- Three cables leave a drone's flight controller through a notch in the end of its plastic case. This part shuts the notch against spray and holds the cables.
- Datum: the case's floor, z = 0, on its centreline. The case's rim is at z = 28.
- Notch: open at the top, 35 mm wide at its foot at z = 18 and about 36 mm at the rim.
- It goes on the flat outside of the end wall, between two screw bosses 45.8 mm apart.
- A foam gasket under the lid reaches 2 mm beyond the wall and presses down at rim height.
- Cables at z = 22.5: 3 mm thick at x = 12, and 2.4 mm at x = 0 and −11. Each is a twist of insulated wires without a jacket: six in the thick one, four in each of the others. Their plugs can be fitted afterwards.
- The case rides on soft dampers, so nothing here may be stiff.
- 4,000 a year.

A soft sheet closes the notch without a moulded grommet. EPDM withstands water and weather, and at this volume a steel-rule die is the cheapest tool that gives the same holes each time.

The seal is 44 × 14 × 2 mm. It overlaps the notch by about 4 mm at the sides and below, which gives a band to glue to the wall, and still passes between the bosses. Its top edge is level with the case's rim, so the lid's foam runs over case and seal in one plane. At 2 mm thick it ends where the foam's tab ends.

Holes as wide as the cables, 3 mm and 2.4 mm, would neither grip nor seal them. So one hole is 2.5 mm and two are 2 mm, and the rubber is stretched by a fifth round each cable. It still can't reach between the twisted wires, so silicone sealant must be worked in among them where they pass through the sheet. The holes are plain, without slits, so there is no cut for water to follow. The price is that each cable must be threaded before its plug goes on.

The part in CadQuery (millimetres):

```python
"""Front lead seal, drawn lying flat: y is the height above the case's floor, and z runs outward from the end wall."""

import cadquery as cq

FC_CASE = (64.6, 112, 28)
FC_SEAL = (44, 14, 2)
FC_WIRES_Z = 22.5
FC_FRONT_BORES = {12: 2.5, 0: 2, -11: 2}  # place: bore, which the cable stretches by a fifth

bores = FC_FRONT_BORES

wide, high, thick = FC_SEAL
part = (
    cq.Workplane("XY")
    .center(0, FC_CASE[2] - high / 2)
    .rect(wide, high)
    .extrude(thick)
    .edges("|Z")
    .fillet(1)
)
for x, d in bores.items():
    part = part.cut(cq.Workplane("XY").moveTo(x, FC_WIRES_Z).circle(d / 2).extrude(thick))

result = part
```
